- Upper bar of a parallelogram in a small robot arm. It keeps a rear drive module parallel to the front one as the wrist pitches.
- Datum: front pivot axis, link level, y backward, z up.
- Front pivot: two 5 mm axles, one each side, each with a flanged 5 × 8 × 2 bearing whose flange starts 13.4 mm from the centre plane. Rotating gears begin at 19.8 mm.
- Between the axles sits a carrier head 24.8 mm wide, reaching 11.7 mm from the axis. A 22.4 mm shaft rises from it. Below it hangs a stop horn, 2.8 mm thick and close to the centre plane, whose rear face slopes from y = 8.5, z = −8 to y = 0.4, z = −21.8.
- Travel: the rear end works from 20° up to 60° down; the arm's own stops let it go 65° down.
- Rear pivot: y = 55. A 5 mm pin is fixed in the link and turns in bearings either side of a 7 mm slot.
- Stop: with the rear end raised 23°, a rubber pad 10 × 4 × 1.5 mm on the link meets a level face at z = 14, centred 14.6 mm behind the axis.
- Worst load: 65 N up or down at the rear pivot, against that stop.
- Dry room; 20 a year.

The link has to straddle the carrier head in front and enter a 7 mm slot behind, so it is a fork that runs into a single bar. At 20 a year it is milled from 6061 aluminium.

The fork arms are 3.5 mm thick and lie between 14 and 17.5 mm from the centre. That leaves room for the bearing flange inside and 2.3 mm to the gears outside. Their 12 mm eyes take the bearings in reamed seats.

The bridge starts 15.5 mm behind the axis, 3.8 mm clear of the head as it turns. Behind it the bar is 5 × 5 mm. Against the stop it bends with 65 N × 35 mm / 20.8 mm³ = 109 MPa, well below the yield of 6061-T6.

The rear boss is 6.6 mm wide, which leaves 0.2 mm at each side of the slot, and its faces set the bearings' inner rings.

A ledge on the bridge slopes at 23°, so that the pad lands flat on the stop face. There it stands 1.4 mm off the carrier's shaft.

The bridge's lower front edge has a 1 mm chamfer, to clear the stop horn. Left sharp, it would pass the horn by 0.8 mm at 60° down, but run 0.06 mm into it at 65°. The chamfer leaves 1.3 mm at 60° and 0.5 mm at 65°.

CAD program (build123d, mm):

```python
"""Top link."""

import math
from build123d import *

BEARING_PRESS = 0.01
SIDE_PLAY = 0.2  # between a fork and what swings or floats in it
SMALL_BORE = 5
SMALL_D = 8
SMALL_SHOULDER = 6.6
OUTPUT_D = 12
YAW_D = 27
SMALL_SEAT, OUTPUT_SEAT, YAW_SEAT_D = (d - BEARING_PRESS for d in (SMALL_D, OUTPUT_D, YAW_D))  # N7
FLANGE = 0.6
YAW_BOSS = 13.4
RING_SLOT = 3.5
STOP_PAD_L = 10
STOP_PAD_W = 4
STOP_PAD_T = 1.5
LINK_STOP, LINK_STOP_R = 23, 14.6  # degrees raised, and mm behind the axis, where the pad meets the stop face
L2 = 55
LINK_ARM_T, LINK_EYE_R, LINK_END_R, LINK_BAR, LINK_BRIDGE = 3.5, 6, 4.5, 2.5, (15.5, 20)
LINK_CHAMFER = 1  # on the bridge's lower front edge, which passes the carrier's stop horn
FIXED_FRONT = 14
CENTRE = [(0, 0)]
ALONG_X = Plane.YZ  # sketch (y, z), depth x
CUT, KEEP = Mode.SUBTRACT, Mode.INTERSECT


def both_sides(half):
    """The corners of an outline that is symmetric about its X axis."""
    return half + [(c[0], -c[1], *c[2:]) for c in reversed(half) if c[1]]


def left_and_right(half):
    """The corners of an outline that is symmetric about its Y axis."""
    return half + [(-c[0], *c[1:]) for c in reversed(half) if c[0]]


def outline(corners):
    """A sketch through corners (x, y) or (x, y, radius)."""
    spans = []
    for before, corner, after in zip(corners[-1:] + corners[:-1], corners, corners[1:] + corners[:1]):
        point = Vector(*corner[:2])
        if len(corner) == 2:
            spans.append([point])
            continue
        back, on = ((Vector(*c[:2]) - point).normalized() for c in (before, after))
        half = math.radians(back.get_angle(on)) / 2
        reach, rise = corner[2] / math.tan(half), corner[2] / math.sin(half) - corner[2]
        spans.append([point + back * reach, point + (back + on).normalized() * rise, point + on * reach])
    edges = []
    for span, following in zip(spans, spans[1:] + spans[:1]):
        if len(span) == 3:
            edges.append(Edge.make_three_point_arc(*span))
        if (following[0] - span[-1]).length > 1e-6:
            edges.append(Edge.make_line(span[-1], following[0]))
    return Face(Wire(edges))


def pad(sketch, z0, z1, on=Plane.XY, mode=Mode.ADD):
    extrude(on.offset(z0) * sketch, amount=z1 - z0, dir=on.z_dir, mode=mode)


def boss(d, z0, z1, at=CENTRE, on=Plane.XY, mode=Mode.ADD):
    with Locations(*[on.location * Pos(x, y, (z0 + z1) / 2) for x, y in at]):
        Cylinder(d / 2, abs(z1 - z0), mode=mode)


def hole(d, z0, z1, at=CENTRE, on=Plane.XY):
    boss(d, z0, z1, at, on, CUT)


LINK_BOSS = RING_SLOT - SIDE_PLAY
LINK_PAD_SEAT = Rot(-LINK_STOP, 0, 0) * Pos(0, LINK_STOP_R, FIXED_FRONT - STOP_PAD_T)

inner = YAW_BOSS + FLANGE
outer, (near, far) = inner + LINK_ARM_T, LINK_BRIDGE
with BuildPart() as part:
    boss(2 * LINK_EYE_R, -outer, outer, on=ALONG_X)
    boss(2 * LINK_END_R, -outer, outer, [(L2, 0)], ALONG_X)
    pad(outline(both_sides([(3, 5), (7, LINK_BAR, 6), (L2 - 6, LINK_BAR, 6), (L2 - 2, 3.9)])), -outer, outer, ALONG_X)
    plan = [(inner, near, 2.2), (inner, -L2), (outer, -L2), (outer, far, 5), (LINK_BAR, far, 4), (LINK_BAR, 2 * L2)]
    pad(outline(left_and_right(plan)), -2 * LINK_EYE_R, 2 * LINK_EYE_R, mode=KEEP)
    # The chamfer ends short of the fillets between bridge and arms
    below, ahead = -LINK_BAR - LINK_CHAMFER, near - LINK_CHAMFER
    chamfered = [(ahead, below), (ahead + 3 * LINK_CHAMFER, below), (ahead, below + 3 * LINK_CHAMFER)]
    pad(outline(chamfered), 3 - inner, inner - 3, ALONG_X, CUT)
    boss(SMALL_SHOULDER, -LINK_BOSS, LINK_BOSS, [(L2, 0)], ALONG_X)
    high, low = ((LINK_PAD_SEAT * Pos(0, y)).position for y in (-STOP_PAD_W / 2, STOP_PAD_W / 2))  # seat of the stop pad
    pad(outline([(high.Y, 0), (low.Y, 0), (low.Y, low.Z), (high.Y, high.Z)]), -STOP_PAD_L / 2, STOP_PAD_L / 2, ALONG_X)
    hole(SMALL_SEAT, -outer, outer, on=ALONG_X)
    hole(SMALL_BORE, -outer, outer, [(L2, 0)], ALONG_X)

result = part.part
```
